Design the former for the primary winding of a 20 kHz transformer, which works at 380 V beside an earthed ferrite core, reaches up to 110 °C, and is potted in epoxy under vacuum. Measured from the middle of the core's leg, which is 30 mm in diameter as sintered and 84 mm long between its yokes, the coil of 34 turns is 72 mm long, 36 mm inside and 47 mm outside, and two terminal posts stand in line on the former at ±38.6 mm, with their shoulders 31 mm from the leg's axis and pegs 3 mm thick and 6 mm long pointing at it. The case's wall is 36 mm from the axis, and we make 500 transformers a year.

The former keeps a 380 V coil off an earthed core and holds the posts to which the coil's ends are soldered. I turn it from G10 tube: the glass-epoxy laminate stands 110 °C and soldering, and the potting resin bonds to it. A moulding would need a tool that splits along the deep groove.

The bore is 31.2 mm and the length 82.4 mm. This leaves 1.2 mm across the leg and 1.6 mm along it for the tolerance of a sintered core. The groove's root at 36 mm leaves a wall of (36 - 31.2) / 2 = 2.4 mm between coil and core.

The cheeks are 62 mm across, which puts the posts' shoulders at 31 mm, and stand 7.5 mm above the coil. They are 5.2 mm thick, so a 3 mm peg hole in the middle has 1.1 mm of laminate on each side. The holes are 7 mm deep, so that the 6 mm pegs don't bottom. The end edges are chamfered 0.4 mm.

The part in OpenSCAD (millimetres):

```openscad
// Primary bobbin.

$fn = 180;

BOBBIN_D = 62;  // across the cheeks
BOBBIN_L = 82.4;  // with play for cores as sintered
BOBBIN_BORE = 31.2;  // likewise
BOBBIN_CHEEK = 5.2;
PRIMARY = [36, 47];  // the winding's inside and outside diameters
TERMINAL_PEG = [3, 6];  // diameter, length
EDGE = 0.4;
eps = 0.01;

WINDING_L = BOBBIN_L - 2 * BOBBIN_CHEEK;

// A cylinder a little shorter than the core's window, with a groove down to the winding's inside.
module spool() {
    bore = BOBBIN_BORE / 2;
    root = PRIMARY[0] / 2;
    rim = BOBBIN_D / 2;
    end = BOBBIN_L / 2;
    room = WINDING_L / 2;

    rotate_extrude()
        polygon([
            [bore, -end + EDGE],
            [bore + EDGE, -end],
            [rim - EDGE, -end],
            [rim, -end + EDGE],
            [rim, -room],
            [root, -room],
            [root, room],
            [rim, room],
            [rim, end - EDGE],
            [rim - EDGE, end],
            [bore + EDGE, end],
            [bore, end - EDGE]
        ]);
}

// A blind hole for a terminal peg, from the rim of a cheek inwards.
module peg_hole() {
    depth = TERMINAL_PEG[1] + 1;
    translate([BOBBIN_D / 2 - depth, 0, 0])
        rotate([0, 90, 0])
            cylinder(d = TERMINAL_PEG[0], h = depth + eps);
}

difference() {
    spool();
    for (s = [-1, 1])
        translate([0, 0, s * (BOBBIN_L - BOBBIN_CHEEK) / 2])
            peg_hole();
}
```
